- Carries the left end of a bench sheet metal brake and one hinge pin of its swinging apron.
- Datum: hinge axis for x (rearward) and bench top for z; y runs outward from the bed's end face.
- Bench bolts: M10 or 3/8 in, at x = -2.5 and 60.5, y = 26.
- Hinge: a pin with an 11.8 mm journal at x = 0, z = 60, entering from outside and ending at y = 0.8.
- Bed: butts at y = 0. Its top is 6.5 mm thick, from x = 0 to 68.5, upper face at z = 60. A 6.5 mm front leg runs down to z = 16.5.
- Lever socket: swings from level forward to 15 degrees past upright. Its cheek starts at y = 6.8. Inboard of that, it sweeps whatever lies more than 25.5 mm from the axis. It must stop on a flat at z = 80, x = 16 to 21.
- Loads: 5.2 kN between stop and pin; 1.4 kN pull on the front bolt.
- 2,000 a year, plus as many of the opposite hand.

An upright plate with a flange turned outward puts the bolts where a spanner reaches them and leaves the inner face free for the bed. I bend it from 6 mm S235, which welds easily and leaves 0.8 mm to the socket's cheek.

The inside bend radius is 7.5 mm, so the inner face is flat from 13.5 mm up, and the bed's leg ends above that. The flange is 40 mm wide and the foot 90 mm long. With 1.4 kN on the front bolt, 23 mm out from the middle of the upright's thickness, 27 mm of the foot's length alone would see about 200 MPa of bending at the top of the bend. That is still below the 235 MPa yield of S235.

The plate is 80 mm high, so its top edge is the stop. The front top corner would lie 25.6 mm from the axis and foul the socket. A 3 mm radius brings it to 24.4 mm.

The blank is laser-cut. The 10.5 mm bolt holes and the 12 mm reamed pin seat are made after bending, so that the bend cannot shift them. Paint follows welding.

CAD program (FreeCAD, mm):

```python
"""Left foot. Here x = 0 is the middle of its length, 29 mm behind the hinge axis."""

import FreeCAD as App
import Part
from FreeCAD import Vector

PIVOT_Z = 60
PIVOT_D = 12  # reamed
RIGHT, LEFT = -1, 1  # the ends along y, as the user sees them
FOOT_H, FOOT_FLANGE, FOOT_T = 80, 40, 6
FOOT_BEND = 7.5  # the tightest that the plate takes
FOOT_L, FOOT_X = 90, 29  # length, and its middle behind the pivot
FOOT_CORNER = 3  # the corner that the socket swings round
BOLT_D, BOLT_PITCH, BOLT_OUT = 10.5, 63, 26  # ISO 273 clearance for M10 or 3/8 in bench bolts
side = LEFT


def fillet_at(shape, radius, point):
    """Fillet the edge whose middle is nearest to the point."""
    edge = min(shape.Edges, key=lambda e: e.CenterOfMass.distanceToPoint(point))
    return shape.makeFillet(radius, [edge])


profile = Part.makePolygon([
    Vector(-FOOT_L / 2, y, z)
    for y, z in [
        (0, 0),
        (FOOT_FLANGE, 0),
        (FOOT_FLANGE, FOOT_T),
        (FOOT_T, FOOT_T),
        (FOOT_T, FOOT_H),
        (0, FOOT_H),
        (0, 0),
    ]
])
angle = Part.Face(profile).extrude(Vector(FOOT_L, 0, 0))
angle = fillet_at(angle, FOOT_BEND, Vector(0, FOOT_T, FOOT_T))
angle = fillet_at(angle, FOOT_BEND + FOOT_T, Vector(0, 0, 0))
corner_x = FOOT_L / 2 if side == RIGHT else -FOOT_L / 2
angle = fillet_at(angle, FOOT_CORNER, Vector(corner_x, FOOT_T / 2, FOOT_H))

bolts = [
    Part.makeCylinder(BOLT_D / 2, FOOT_T, Vector(x, BOLT_OUT, 0))
    for x in (-BOLT_PITCH / 2, BOLT_PITCH / 2)
]
pivot = Part.makeCylinder(
    PIVOT_D / 2, FOOT_T, Vector(-side * FOOT_X, 0, PIVOT_Z), Vector(0, 1, 0)
)

result = angle.cut(bolts + [pivot])
Part.show(result)
```
